Inside the thin belly of a drone, this part spreads the push of the landing legs and supports a flat battery tray, whose underside may lie up to 15 mm above the floor. Measured from the middle of the inner floor, the belly is flat to a radius of 95 mm and then rises as a quarter ellipse 82.8 mm wide and 51.8 mm high; M4 bolts pass down from the tray to the leg brackets at (±54, ±35), and M4 screws come in from outside, square to the skin, at (±54, ±93). A hard landing pushes up with 450 N at each bolt, the hull stays dry, and 120 a year are wanted.

The flat of the belly is its weak place and the curve its stiff one, so the load should leave the bolts along beams that end on the curve. Two beams, 12 x 12 mm and 200 mm long, run through the bolts at x ±54. Their ends are milled to the belly's shape, so they bear and bond over their full width.

Taking the outer screws as supports, 450 N x 58 mm = 26 N m. At a bolt hole the beam keeps 7.5 mm of its width, or 180 mm³, which gives 145 MPa; 6061-T6 yields at about 275.

Two cross bars, only 4 mm wide, tie the beams in line with the bolts, with 5.5 mm coves that a cutter leaves anyway. The bolt holes are clear at 4.5 mm; the outer holes are tapped, since nuts on top would lift the tray. Plate stock gives the flat top for the tray.

The model, in CadQuery:

```python
"""Floor frame. The middle of the belly's inner floor is at (0, 0, -51.8); z points up."""

import math
import cadquery as cq

M4_CLEAR = 4.5
BODY_R = 179
BELLY_H, BELLY_FLAT_R = 53, 95
SHELL = 1.2
LEG_TOP_X = 54
BOLT_Y, BEAM_L, BEAM_W, BEAM_H, CROSS_W, FRAME_COVE, BEAM_SCREW_Y = 35, 200, 12, 12, 4, 5.5, 93  # the beams carry the load out to the belly's curve
BOLTS = [(x, y) for x in (-LEG_TOP_X, LEG_TOP_X) for y in (-BOLT_Y, BOLT_Y)]


def on_belly(x, y):
    """The plane that touches the curve of the belly under x and y."""
    r, reach = math.hypot(x, y), BODY_R - BELLY_FLAT_R
    z = -BELLY_H * math.sqrt(1 - ((r - BELLY_FLAT_R) / reach) ** 2)
    slope = (r - BELLY_FLAT_R) / r / reach ** 2
    return cq.Plane(origin=(x, y, z), xDir=(-y, x, 0), normal=(x * slope, y * slope, z / BELLY_H ** 2))


BEAM_SCREWS = [on_belly(x, y) for x in (-LEG_TOP_X, LEG_TOP_X) for y in (-BEAM_SCREW_Y, BEAM_SCREW_Y)]


def belly(inset=0):
    """The lower half of the body, inset from its outer face."""
    return (
        cq.Workplane("XZ")
        .moveTo(0, 0)
        .lineTo(0, inset - BELLY_H)
        .lineTo(BELLY_FLAT_R, inset - BELLY_H)
        .ellipseArc(BODY_R - BELLY_FLAT_R - inset, BELLY_H - inset, -90, 0)
        .close()
        .revolve(360, (0, 0, 0), (0, 1, 0))
    )


def frame_blank():
    """Two beams across the belly, and two cross bars between them."""
    height = SHELL + BEAM_H  # from the belly's outer floor, to be trimmed to the inner one
    floor = cq.Workplane("XY", origin=(0, 0, -BELLY_H))
    beams = floor.pushPoints([(-LEG_TOP_X, 0), (LEG_TOP_X, 0)]).rect(BEAM_W, BEAM_L).extrude(height)
    bars = floor.pushPoints([(0, -BOLT_Y), (0, BOLT_Y)]).rect(2 * LEG_TOP_X, CROSS_W).extrude(height)
    return (
        beams.union(bars)
        .edges("|Z")
        .filter(lambda e: abs(e.Center().y) < BEAM_L / 4)
        .fillet(FRAME_COVE)
    )


frame = (
    frame_blank()
    .intersect(belly(SHELL))
    .faces(">Z")
    .workplane(origin=(0, 0, 0))
    .pushPoints(BOLTS)
    .hole(M4_CLEAR)
)
for plane in BEAM_SCREWS:
    frame = frame.cut(cq.Workplane(plane).circle(4 / 2).extrude(3 * BEAM_H / 2, both=True))

result = frame
```
